This cover closes the front of a cargo drone's upper body, in rain and about 10 N of wind. Datum: middle of its front face at the lower edge; x across, z up, in mm.
- Behind it, a hatch starts 129 back. The body there is 336 wide and 221 high, with 14 mm corners. An arch under the hatch's edge is bonded inside the nose over the last 6.
- Below it lies the belly's rim; the underside stays open.
- A radar looks forward through a 94 x 60 opening centred at z 115, closed by a 104 x 70 pane bonded behind it. Its bracket has M4 screws at (±120, 117), (±101, 96), (±78, 74).
- A camera housing has M4 screws at (±44, 14), (±44, 46), and a 16 mm cable way at (0, 38). A plate bonded behind the face carries its load.
- 100 a year; no costly tool.

A light shell with rounded corners, open behind and below, suits vacuum forming: one single-sided tool, which 100 a year can pay for. ABS forms well and takes paint and adhesive. The finished wall is 1.5 mm, enough because the bonded plate and arch carry the loads.

The tool pulls out backwards, so the form narrows forward. The sides lean in by about 14° and the roof falls by about 28°, from the full section to a flat face 254 wide. Only the last 5 mm before the hatch runs straight, as a seat for the arch; the hatch lies on soft seals and stands 1.9 mm proud. All outer corners keep the body's 14 mm radius, which also keeps the sheet from thinning sharply there.

The nose ends 128.4 back, leaving a 0.6 mm seam to the hatch. After forming, the rear and lower edges, the window and the holes are milled. The ten screw holes are 4.5 mm for M4.

The part in CadQuery (millimetres):

```python
"""Nose, drawn where it stands on the aircraft: the brief's datum is at (0, -367, 512), and forward is -y."""

import cadquery as cq

SIDES = (-1, 1)
CLEAR = {2.5: 2.9, 3: 3.4, 4: 4.5, 5: 5.5, 6: 6.6, 8: 9}
SILL_Z, ROOF_Z, BODY_W, NOSE_W, BODY_R = 512, 733, 168, 141, 14
SKIN, SEAM = 1.5, 0.6
NOSE_Y, CREASE_Y, BROW_Z = -367, -244, 676
LAND = 6
HATCH_Y = (CREASE_Y + LAND, 262)
WINDOW_SIZE, WINDOW_Z, WINDOW_R = (94, 60), 627, 2.5
FACE_SCREWS = [(s * x, z) for s in SIDES for x, z in ((120, 629), (101, 608), (78, 586))]
SNOUT_SCREWS = [(s * 44, z) for s in SIDES for z in (14, 46)]
SNOUT_WAY = (38, 16)  # height and diameter


def both_sides(half):
    """A closed outline from its right half."""
    return [*half, *((-x, y) for x, y in reversed(half))]


def rounded_body(plan, side, radius):
    """What a plan (x, y) and a side view (y, z) share, grown by radius all round."""
    core = (
        cq.Workplane("XY")
        .polyline(plan)
        .close()
        .extrude(2000)
        .intersect(cq.Workplane("YZ").polyline(side).close().extrude(2000, both=True))
        .solids()
    )
    return core.shell(radius).union(core)


CORE_W, CORE_TOP, CORE_FRONT, TAIL_CREASE = BODY_W - BODY_R, ROOF_Z - BODY_R, NOSE_Y + BODY_R, HATCH_Y[1] + LAND
CORE_PLAN = [(NOSE_W - BODY_R, CORE_FRONT), (CORE_W, CREASE_Y), (CORE_W, TAIL_CREASE)]
CORE_ROOF = [(CORE_FRONT, BROW_Z - BODY_R), (CREASE_Y, CORE_TOP), (TAIL_CREASE, CORE_TOP)]


def canopy(inset):
    side = [*CORE_ROOF, (TAIL_CREASE, SILL_Z - 30), (CORE_FRONT, SILL_Z - 30)]
    return rounded_body(both_sides(CORE_PLAN), side, BODY_R - inset)


NOSE_SCREWS = FACE_SCREWS + [(x, SILL_Z + z) for x, z in SNOUT_SCREWS]


def make_nose():
    # everything above the sill and forward of the hatch seam
    room = cq.Workplane("XZ", origin=(0, HATCH_Y[0] - SEAM, SILL_Z)).box(
        400, 300, 200, centered=(True, False, False)
    )
    nose = canopy(0).cut(canopy(SKIN)).intersect(room)

    face = cq.Workplane("XZ", origin=(0, NOSE_Y, 0))
    pane = cq.Sketch().rect(*WINDOW_SIZE).vertices().fillet(WINDOW_R).reset()
    window = face.center(0, WINDOW_Z).placeSketch(pane).extrude(-SKIN)
    screws = face.pushPoints(NOSE_SCREWS).circle(CLEAR[4] / 2).extrude(-SKIN)
    way = face.center(0, SILL_Z + SNOUT_WAY[0]).circle(SNOUT_WAY[1] / 2).extrude(-SKIN)
    return nose.cut(window).cut(screws).cut(way)


result = make_nose()
```
